At the nose of a tracked mower, two side rails of 30 × 30 mm box tube run fore and aft with their inner faces 808 mm apart. They need a tie that keeps them parallel and also backs the lower edge of a 1.5 mm hood sheet, whose inner face stands 1.5 mm behind the rails' front ends and reaches down to the rails' mid-height. A 1,500 N push on the middle of the bumper reaches each side as 750 N and a moment of up to 170 N m, which tries to turn the rail's front end. At rail height the engine comes to within 49 mm of the rails' front ends. On the first 20 mm of each rail stands the foot of a hoop, which reaches 4 mm inward past the rail's inner face. The place is wet and dusty, and 400 ties are needed a year.

The tie works in bending and has to meet two rails squarely, so I use the rails' own section: 30 × 30 × 2 mm box tube in S235. Its faces lie flush with the rails above and below, and it can be welded all round, provided that this is done before the hoops go on. The top seams are then ground flush where the hoops' feet stand.

Even if the whole 170 N m goes into the tube, the section modulus of 1,865 mm³ keeps the stress to 91 MPa.

Above its mid-height the flat front face gives the hood sheet a straight seat 12 mm high. At 30 mm deep, it leaves about 18 mm to the engine.

The piece is one length, sawn square at 808 mm, with no holes. It is powder coated with the frame after welding.

CAD program (build123d, mm):

```python
"""Front cross tube, along y. The origin is its middle, 16.5 behind the rails' front ends and at their mid-height."""

from build123d import *

SIDES = (-1, 1)  # left, right
SUB = Mode.SUBTRACT
PLATE_Y = 434  # the rails' outer faces, from the middle
TAIL_X = 545
RAIL, TUBE_WALL, TUBE_R = 30, 2, 3
PANEL_X = 468
BOX_BOLTS = [(x, s * 270) for x in (PANEL_X - RAIL / 2, TAIL_X - RAIL / 2) for s in SIDES]
BOX_SLEEVE_D = 12


def barrel(d, start, end, mode=Mode.ADD, edge=0):
    """A cylinder from start to end."""
    way = Vector(end) - Vector(start)
    solid = Solid.make_cylinder(d / 2, way.length, Plane(start, z_dir=way))
    add(solid.fillet(edge, solid.edges().filter_by(GeomType.CIRCLE)) if edge else solid, mode=mode)


def upright(d, x, y, z, mode=Mode.ADD, edge=0):
    """A cylinder along z."""
    barrel(d, (x, y, z[0]), (x, y, z[1]), mode, edge)


def about(size, middle=0):
    return middle - size / 2, middle + size / 2


def tube_section(w, h):
    with BuildSketch() as section:
        RectangleRounded(w, h, TUBE_R)
        RectangleRounded(w - 2 * TUBE_WALL, h - 2 * TUBE_WALL, TUBE_R - TUBE_WALL, mode=SUB)
    return section.sketch


half = PLATE_Y - RAIL
holes = False

with BuildPart() as p:
    extrude(Plane.XZ * tube_section(RAIL, RAIL), half, both=True)
    for _, y in BOX_BOLTS[:2] if holes else []:
        upright(7, 0, y, about(RAIL), SUB)
        upright(BOX_SLEEVE_D + 0.3, 0, y, (0, RAIL), SUB)

result = p.part
```
